A robot's track sprocket is made of two discs and stands well outside its motor. This part joins them to the motor's shaft. Distances are outward from the motor's mounting face.

- Shaft: 4 mm, ending at 12 mm in a 0.5 mm chamfer, with a flat from 4 to 12 mm that leaves 3.5 mm. The motor's 7 mm boss ends at 2.5 mm. It passes through the robot's side plate, which lies from 0 to 2 mm.
- Inner disc: from 17 to 19 mm, with a D-shaped hole of 10.2 mm, its flat 4.1 mm from the axis.
- Outer disc: its inner face must sit at 36 mm. It has a plain 5.5 mm centre hole.
- Torque 1.18 N m at stall, in both directions. The track pulls sideways with 46 N at 27.5 mm.
- The sprocket must line up with the track without measuring, and come off without disturbing the shaft joint.
- Annual quantity 6,000.

The inner disc's hole fixes a 10 mm bar with a flat 4 mm from its axis. I turn it from 6061-T6, which machines and taps well, and mill the flat along its whole length, so that the sprocket slides on and off.

It is 33 mm long, from 3 mm to 36 mm. The shaft bore is 9 mm deep, and its floor stops on the shaft's end at 12 mm. That sets the outer disc's position without measuring and leaves 0.5 mm to the motor's boss. The bore is reamed to 4.02 mm for a close fit.

Two M3 set screws, 3 and 7 mm from the end, bear on the shaft's flat. They share the torque, and the pair keeps the hub from rocking under the sideways pull. They come in from the side opposite the milled flat.

The outer end is tapped M5, 10 mm deep, for a screw that draws the outer disc against the end face.

CAD program (CadQuery, mm):

```python
"""Hub. The motor's end lies on z = 0. The flat keys the inner disc; the set screws come from the other side."""

import cadquery as cq

SHEET = 2
FRAME_HALF = 70  # outer faces of the side plates
INNER_HALF = FRAME_HALF - SHEET
WHEEL_W = 10
BEARING_W = 6
BEARING_PROUD = 0.5
LONG_SPACER_L = 20
SHORT_SPACER_L = 5
BEARING_Y = FRAME_HALF + LONG_SPACER_L + SHORT_SPACER_L
WHEEL_FACE_Y = BEARING_Y + BEARING_W - BEARING_PROUD
TRACK_Y = WHEEL_FACE_Y - WHEEL_W / 2
STANDOFF_L = 17
DISC_OUT_Y = TRACK_Y + STANDOFF_L / 2
HUB_D = 10
HUB_FLAT = 4
HUB_EDGE = 0.4
HUB_Y = FRAME_HALF + 1
HUB_L = DISC_OUT_Y - HUB_Y
HUB_THREAD_L = 10
SET_SCREW_Z = (3, 7)
HUB_PILOT_D, HUB_CORE = 3.8, (4.2, 12.5)  # the drill before the reamer; diameter and depth of that before the tap
DRILL_POINT = 0.3  # of the diameter
REAM_SHORT = 0.3  # the reamer stops above the bore's floor, within the shaft's chamfer
SHAFT_D = 4
SHAFT_L = 12
SHAFT_PLAY = 0.02
HUB_BORE_L = INNER_HALF + SHAFT_L - HUB_Y  # the bore's flat floor stops on the shaft's end, which puts the sprocket in line with the wheels


def drilled(d, depth):
    """A drill's hole with its point, down from z = 0."""
    return (
        cq.Workplane("XZ")
        .polyline([(0, 0), (0, -depth - DRILL_POINT * d), (d / 2, -depth), (d / 2, 0)])
        .close()
        .revolve(360, (0, 0, 0), (0, 1, 0))
    )


top = cq.Workplane("XY", origin=(0, 0, HUB_L))

hub = (
    cq.Workplane("XY")
    .circle(HUB_D / 2)
    .extrude(HUB_L)
    .cut(cq.Workplane("XY").circle(HUB_PILOT_D / 2).extrude(HUB_BORE_L))
    .cut(cq.Workplane("XY").circle((SHAFT_D + SHAFT_PLAY) / 2).extrude(HUB_BORE_L - REAM_SHORT))  # for a 4 mm D-shaft
    .cut(drilled(*HUB_CORE).translate((0, 0, HUB_L)))
    .cut(top.circle(5 / 2).extrude(-HUB_THREAD_L))  # tapped M5
    .faces("<Z or >Z")
    .edges()
    .chamfer(HUB_EDGE)
)
hub = hub.cut(
    cq.Workplane("XY")
    .box(HUB_D, HUB_D, HUB_L, centered=(False, True, False))
    .translate((HUB_FLAT, 0, 0))
)
hub = hub.cut(
    cq.Workplane("YZ")
    .pushPoints([(0, z) for z in SET_SCREW_Z])
    .circle(3 / 2)
    .extrude(-HUB_D)  # tapped M3
)

result = hub
```
